- Earths a server disk tray to its bay and screens the tray's front, while air passes.
- Datum: centreline x, tray's front face y, bay floor z, in mm.
- Clamped between a plastic front block (18 high, back at y 12.5) and a steel wall at y 12.7.
- Bay roof at z 18.5; contact on roof and floor, at several points.
- The block has pockets for contacts at x ±9.2 and ±27.6, 6.8 wide, and a 0.2 deep recess underneath from y 6. Its back edges are rebated 0.6 × 0.6, top and bottom, the lower one above the recess, to clear bends. Recess and rebates are 71.4 wide.
- The steel wall's vents are 4 × 5, in two rows 5.8 apart about z 9. Columns are 4.8 apart: four from x −25.2, four from −5.4, two from 18.9. Screws of 2.2 pass at x −29 and 14, z 9.
- It must also cover a hinge pin's head, 3.8 across, in the block's top at x −33.7, y 6.
- Slides in and out 500 times, in dry air.
- Quantity: 100,000 a year.

The 0.2 mm gap and the springy contacts both point to hard 301 stainless strip, 0.2 mm thick. A progressive die makes it, with all bends across the strip.

- **Section:** a wall with a strip folded over the block's top and a foot folded under it, 71.2 mm wide. The foot lies flush in the recess.
- **Fingers:** four, 6.2 mm wide, freed by 0.3 mm slits. They rise to about 18.8 mm, so the roof presses them down by 0.3 mm.
- **Crests:** rounded, with tips turned down, so that they slide both ways without catching.
- **Vents and screw holes:** they repeat the steel wall's pattern, so no air area is lost. Screw holes are 2.5 mm.
- **Ear:** the top strip runs forward to y 4.2 at the left, over the pin's head, and keeps the pin from climbing out.

The part in CadQuery (millimetres):

```python
"""Shield."""

import math

import cadquery as cq

HEIGHT = 18
MID = HEIGHT / 2  # vents and screw holes lie about this height
SHEET = 0.6
CORNER_R = 0.5
VENT_W, VENT_H, VENT_WEB = 4, 5, 0.8  # vents, as in the steel wall
VENT_FIELDS = ((-25.2, 4), (-5.4, 4), (18.9, 2))  # first column and count of each group
VENTS = [(x + i * (VENT_W + VENT_WEB), MID + s * (VENT_H + VENT_WEB) / 2)
         for x, n in VENT_FIELDS for i in range(n) for s in (-1, 1)]
DEPTH = 12.5
FOIL, FOIL_R, SHIELD_W, SHIELD_Y = 0.2, 0.8, 71.2, 6.2
FINGER_X = [(i - 1.5) * 18.4 for i in range(4)]
FINGER_W, SLIT, SLIT_Z = 6.2, 0.3, 15.3  # slits that free the fingers
FINGER_R, FINGER_ANGLE, FINGER_Z, FINGER_L = 2.4, 72, 15.8, 1.4
CREST_R, CREST_ANGLE, CREST_TAIL = 1.2, 55, 0.7
EAR_X, EAR_Y = -29.8, 4.2  # covers the hinge pin
FRONT_Y = DEPTH + FOIL  # the steel wall's front face
LUG_Y = FRONT_Y + SHEET
SCREWS = ((-29, LUG_Y + SHEET), (14, LUG_Y))
SCREW_CLEAR = 2.5


def bend(radius, start, end, sign=1):
    """The step along a left-hand arc between two headings, or back along it."""
    a, b = math.radians(start), math.radians(end)
    return (sign * radius * (math.sin(b) - math.sin(a)),
            sign * radius * (math.cos(a) - math.cos(b)))


gap = FINGER_W / 2 + SLIT

# top strip, wall, and a foot for the bay's floor
shield = (
    cq.Workplane("XY")
    .box(SHIELD_W, FRONT_Y - SHIELD_Y, HEIGHT + FOIL, centered=(True, False, False))
    .translate((0, SHIELD_Y, 0))
    .edges("|X and >Y").fillet(FOIL_R + FOIL)
    .faces("<Y or <X or >X").shell(-FOIL)
)

ear = (
    cq.Workplane("XY")
    .box(EAR_X + SHIELD_W / 2, SHIELD_Y - EAR_Y, FOIL, centered=False)
    .translate((-SHIELD_W / 2, EAR_Y, HEIGHT))
    .edges("|Z and <Y").fillet(CORNER_R)
)
shield = shield.union(ear)

slits = (
    cq.Workplane("XY", origin=(0, 0, SLIT_Z))
    .pushPoints([(x, (SHIELD_Y + FRONT_Y) / 2) for x in FINGER_X])
    .rect(2 * gap, FRONT_Y - SHIELD_Y)
    .extrude(HEIGHT)
)
shield = shield.cut(slits)

# earth fingers press on the bay's roof with a round crest
arm = 90 + FINGER_ANGLE
tail = arm + CREST_ANGLE
finger = (
    cq.Workplane("YZ")
    .moveTo(FRONT_Y, SLIT_Z)
    .lineTo(FRONT_Y, FINGER_Z)
    .tangentArcPoint(bend(FINGER_R + FOIL, 90, arm))
    .polarLine(FINGER_L, arm)
    .tangentArcPoint(bend(CREST_R + FOIL, arm, tail))
    .polarLine(CREST_TAIL, tail)
    .polarLine(FOIL, tail + 90)
    .polarLine(-CREST_TAIL, tail)
    .tangentArcPoint(bend(CREST_R, arm, tail, -1))
    .polarLine(-FINGER_L, arm)
    .tangentArcPoint(bend(FINGER_R, 90, arm, -1))
    .lineTo(DEPTH, SLIT_Z)
    .close()
    .extrude(FINGER_W / 2, both=True)
    .faces("<Y").edges("not |X").fillet(CORNER_R)
)
for x in FINGER_X:
    shield = shield.union(finger.translate((x, 0, 0)))

# vents and screw holes, alike in the steel wall and the shield
vents = (
    cq.Workplane("XZ", origin=(0, DEPTH, 0))
    .pushPoints(VENTS)
    .rect(VENT_W, VENT_H)
    .extrude(-FOIL)
    .edges("|Y").fillet(CORNER_R)
)
screw_holes = (
    cq.Workplane("XZ", origin=(0, DEPTH, 0))
    .pushPoints([(x, MID) for x, _ in SCREWS])
    .circle(SCREW_CLEAR / 2)
    .extrude(-FOIL)
)

result = shield.cut(vents).cut(screw_holes)
```
